- Four of these in a carrier's deck hoist the deck alone or the complete vehicle, 800 kg.
- Vertical slings; count on two points only, so 3.9 kN each.
- Each takes an eye bolt DIN 580 M16 from above. Its shank is 27 mm long.
- The deck is a steel plate 8 mm thick, and a rubber mat lies on it. With the eye bolt out, nothing may stand above the plate.
- Below the plate the nearest rib's face is 31 mm from the bolt's axis. Depth is free for 60 mm.
- Indoors; painted with the deck.
- 400 a year.

Eight millimetres of plate is too little thread for an M16 eye bolt, so the deck needs a thicker piece let into it. I turn it from S355 bar, which can be welded to the plate.

Its shape keeps the load off the weld. A 36 mm neck stands in the plate, and a 45 mm body lies below. Hoisting pulls the shoulder up against the plate's underside. The plate's hole is 36.6 mm wide, which leaves a ring of about 540 mm², so 3.9 kN gives 7 MPa. The weld only has to keep the boss in place.

- **Length, 28 mm:** 8 in the plate and 20 below it, enough for the 27 mm shank.
- **Neck:** as long as the plate is thick, so its top is flush and the mat lies flat.
- **Body, Ø45:** 8.5 mm from the nearest rib. That holds a 4 mm bead but no MIG torch, so the boss is welded in before that rib, and the rib's seam on this side stops short of the boss.

The thread runs right through. A 0.5 mm chamfer leads the neck into its hole.

CAD program (FreeCAD, mm):

```python
"""Lifting boss. Takes an eye bolt DIN 580 M16, to hoist the whole carrier or the deck alone."""

import FreeCAD as App
import Part
from FreeCAD import Vector

DECK_T = 8
BOSS_D = 45
BOSS_NECK = 36
BOSS_L = 28
BOSS_THREAD = 16
LEAD_IN = 0.5

body = Part.makeCylinder(BOSS_D / 2, BOSS_L - DECK_T)
neck = Part.makeCylinder(BOSS_NECK / 2, DECK_T - LEAD_IN, Vector(0, 0, BOSS_L - DECK_T))
lead_in = Part.makeCone(BOSS_NECK / 2, BOSS_NECK / 2 - LEAD_IN, LEAD_IN, Vector(0, 0, BOSS_L - LEAD_IN))
bore = Part.makeCylinder(BOSS_THREAD / 2, BOSS_L + 2, Vector(0, 0, -1))

result = body.multiFuse([neck, lead_in]).cut(bore).removeSplitter()
Part.show(result)
```
